The fixed core of an outrunner motor joins its stator and bearings to a drone's arm, and must pass 38 N of upward thrust and 0.63 N m of torque. Heights count from the arm's pad: four M3 screws on a 19 mm circle come up 5 mm from below, a stator with a 14 mm bore sits from 10 to 25 mm with its wire links starting at 7 mm and its leads leaving sideways at the foot, and two 5 x 11 x 5 mm bearings carry a rotor whose collar rests on the upper inner ring at 26.5 mm and whose retaining washer and screw head need 2.6 mm under the lower one. Yearly need: 120,000.

Both bearing seats must share one axis, so I turn this from 7075-T6 bar and mill only the foot.

The bearings go in from opposite ends, at 3 to 8 mm and 21.5 to 26.5 mm, against shoulders left by a 9.5 mm bore. Thrust lifts the rotor, pulls the lower bearing up and lands on solid metal. The seats are 10.992 mm for a tight outer ring, with retaining compound as well, since 60 K of warming uses up those 8 µm.

Outside, a 13.97 mm tube leaves a thin glue gap in the stator, and a 15.6 mm collar stops it at 10 mm. Torque on that bond is 0.63 N m / 7 mm = 90 N over 660 mm², about 0.14 MPa.

The foot is 30 mm across and 5 mm high, which gives the screws full thread and keeps them below the wire links. Milling leaves four legs 9.1 mm wide, and the leads pass between two of them.

The part in CadQuery (millimetres):

```python
"""Motor base. Four legs under a bearing tube. The leads leave between two legs, along +x."""

from math import cos, radians, sin, sqrt
import cadquery as cq

MOTOR_PCD = 19  # four M3 on the 19 mm motor circle
FOOT_D, FOOT_H, LEG_W, LEG_ROOT_R = 30, 5, 7, 5
COLLAR_D, TUBE_D, TUBE_TOP, TUBE_BORE = 15.6, 13.97, 26.5, 9.5
BEARING_D = 11
BEARING_W = 5
HOUSING_D = BEARING_D - 0.008
BEARING_Z = (3, TUBE_TOP - BEARING_W)
STATOR_Z = 10
EDGE = 0.3  # lead-in chamfers


def polar(r, angle):
    return r * cos(radians(angle)), r * sin(radians(angle))


def turned(profile):
    """A solid of revolution about z through (diameter, z) points."""
    return (
        cq.Workplane("XZ")
        .polyline([(d / 2, z) for d, z in profile])
        .close()
        .revolve(360, (0, 0, 0), (0, 1, 0))
    )


MOTOR_HOLES = [polar(MOTOR_PCD / 2, 45 + 90 * k) for k in range(4)]


def leg_gap():
    root, far = LEG_W / sqrt(2) + 1.5, FOOT_D / 2 + 3
    profile = (
        cq.Sketch()
        .polygon([(root, 0), (far, root - far), (far, far - root), (root, 0)])
        .vertices("<X")
        .fillet(LEG_ROOT_R)
    )
    return cq.Workplane("XY").placeSketch(profile).extrude(FOOT_H)


base = turned([(0, 0), (FOOT_D - 2 * EDGE, 0), (FOOT_D, EDGE), (FOOT_D, FOOT_H - 1), (FOOT_D - 2, FOOT_H), (COLLAR_D, FOOT_H), (COLLAR_D, STATOR_Z),
               (TUBE_D, STATOR_Z), (TUBE_D, TUBE_TOP - EDGE), (TUBE_D - 2 * EDGE, TUBE_TOP), (0, TUBE_TOP)])
lower, upper = BEARING_Z[0] + BEARING_W, BEARING_Z[1]
base = base.cut(turned([(0, 0), (HOUSING_D + 2 * EDGE, 0), (HOUSING_D, EDGE), (HOUSING_D, lower), (TUBE_BORE, lower), (TUBE_BORE, upper), (HOUSING_D, upper),
                        (HOUSING_D, TUBE_TOP - EDGE), (HOUSING_D + 2 * EDGE, TUBE_TOP), (0, TUBE_TOP)]))

gap = leg_gap()
for k in range(4):
    base = base.cut(gap.rotate((0, 0, 0), (0, 0, 1), 90 * k))

base = base.cut(cq.Workplane("XY").pushPoints(MOTOR_HOLES).circle(3 / 2).extrude(FOOT_H))

result = base
```
